- Insulates one end of a nine-tooth stator core from its coils, and carries the ring-shaped board that joins them.
- Datum: the core's end face. Core bore 28 mm. Teeth 5.2 mm wide; slots every 40°, from 15.2 to 22.1 mm radius, with 2.2 mm mouths.
- Slot liners stand 2.5 mm out of the core.
- Coils: 0.67 mm wire, end turns 3 mm high, starting at 16 mm radius. After winding, a wedge 4.8 × 0.5 mm slides into each slot just inside that radius.
- A sleeved thermal switch, 3.2 mm high, lies on one end turn.
- Board: 48.8 mm across, with three 1.3 mm notches on slot centrelines, their round ends centred at 23.7 mm radius.
- Earthed housing bore round it: 51 mm.
- 325 V DC; 135 °C, with trips at 155 °C.
- 3,000 per year.

Heat and voltage point to glass-filled PPS, and the toothed shape to a moulding. It parts at the flat back, and everything else rises from there; the wall and the guards have draft.

A 2.5 mm plate covers the core's end and has the same slots, so it ends level with the liners. On each tooth a saddle 0.8 mm high lifts the first turn off the plate. A guard at the tooth's tip, up to 6.3 mm, holds the turns back from the rotor and out of the wedge's way.

The coils end at 2.5 + 0.8 + 3 = 6.3 mm and the switch on top reaches 9.5 mm, so the outer wall stands 10 mm high and carries the board 0.5 mm above it. Three pegs of 1 mm on the wall's rim enter the board's notches.

The wall is 1.3 mm thick at its rim. At 48.8 mm outside, the ring stays 1.1 mm clear of the housing.

CAD program (FreeCAD, mm):

```python
"""Lead end insulator. Its outer wall holds the board on three pegs, clear of the thermal switch."""

import math
import FreeCAD as App
import Part
from FreeCAD import Vector

DRAFT_OUT = 1
STATOR_BORE = 28
SLOTS = 9
TOOTH_W = 5.2
SLOT_PITCH = 360 / SLOTS
SLOT_IN, SLOT_OUT, SLOT_MOUTH, SLOT_R = 15.2, 22.1, 2.2, 0.8  # flat-bottomed, so that the turns lie in layers
LINER_T = 0.25
LINER_PLAY = 0.03
WEDGE_T = 0.5
LINED = LINER_T + LINER_PLAY
PLATE_T, SADDLE_H, SADDLE_L = 2.5, 0.8, 6  # end insulators
WEDGE_IN = SLOT_IN + LINED
INSULATOR_D, WALL_T, CARRIER_H = 48.8, 1.3, 10  # the lead end's wall carries the board
GUARD_T = 1.5  # holds the turns back from the bore and from the wedge's way
PEG_D, PEG_H, PEG_RADIUS, PEGS = 1, 1.2, 23.7, 3
COIL_BUILD = 3
COIL_IN = WEDGE_IN + WEDGE_T  # the wedge slides in under the end turns
COIL_TOP = PLATE_T + SADDLE_H + COIL_BUILD


def tan(angle):
    return math.tan(math.radians(angle))


def polygon(points):
    return Part.makePolygon(points + points[:1])


def polar(shape, count, start_angle=0):
    """Copies of a shape, evenly spaced about the Z axis."""
    return [shape.rotated(Vector(0, 0, 0), Vector(0, 0, 1), start_angle + i * 360 / count) for i in range(count)]


def turned(profile):
    """The body of revolution of (diameter, z) corners."""
    face = Part.Face(polygon([Vector(d / 2, 0, z) for d, z in profile]))
    return face.revolve(Vector(0, 0, 0), Vector(0, 0, 1), 360)


def slot_half_width(x):
    """From the middle of a slot to the flank of its tooth."""
    half = math.radians(SLOT_PITCH / 2)
    return (x * math.sin(half) - TOOTH_W / 2) / math.cos(half)


def open_slot(height):
    near, far = slot_half_width(SLOT_IN), slot_half_width(SLOT_OUT)
    corners = [(SLOT_IN, -near), (SLOT_OUT, -far), (SLOT_OUT, far), (SLOT_IN, near)]
    slot = Part.Face(polygon([Vector(x, y, 0) for x, y in corners])).extrude(Vector(0, 0, height))
    outer = [
        e for e in slot.Edges
        if abs(e.CenterOfMass.x - SLOT_OUT) < 1e-4 and abs(e.CenterOfMass.z - height / 2) < 1e-4
    ]
    slot = slot.makeFillet(SLOT_R, outer)
    mouth = Part.makeBox(3, SLOT_MOUTH, height, Vector(SLOT_IN - 3, -SLOT_MOUTH / 2, 0))
    return slot.fuse(mouth).removeSplitter()


def guard_outline(z, inset=0.0):
    x1, x2, y = COIL_IN - GUARD_T + inset, COIL_IN - inset, TOOTH_W / 2 - inset
    return polygon([Vector(x1, -y, z), Vector(x2, -y, z), Vector(x2, y, z), Vector(x1, y, z)])


def end_insulator(wall):
    top, lean = INSULATOR_D - 2 * wall * tan(DRAFT_OUT), (wall - PLATE_T) * tan(DRAFT_OUT)
    body = turned([
        (STATOR_BORE, 0),
        (INSULATOR_D, 0),
        (top, wall),
        (top - 2 * WALL_T, wall),
        (top - 2 * (WALL_T + lean), PLATE_T),
        (STATOR_BORE, PLATE_T),
    ])
    body = body.cut(polar(open_slot(PLATE_T), SLOTS))
    # a saddle on each tooth carries the end turn, a guard at its tip holds it back
    saddle_w = TOOTH_W + 2 * (LINED - SADDLE_H)
    saddle = Part.makeBox(SADDLE_L, saddle_w, SADDLE_H, Vector(COIL_IN, -saddle_w / 2, PLATE_T))
    guard_inset = (COIL_TOP - PLATE_T) * tan(DRAFT_OUT / 2)
    guard = Part.makeLoft([guard_outline(PLATE_T), guard_outline(COIL_TOP, guard_inset)], True, True)
    body = body.fuse(polar(saddle, SLOTS, SLOT_PITCH / 2)).removeSplitter()
    return body.fuse(polar(guard, SLOTS, SLOT_PITCH / 2)).removeSplitter()


peg = Part.makeCylinder(PEG_D / 2, PEG_H, Vector(PEG_RADIUS, 0, CARRIER_H))
insulator = end_insulator(CARRIER_H).fuse(polar(peg, PEGS)).removeSplitter()

result = insulator
Part.show(result)
```
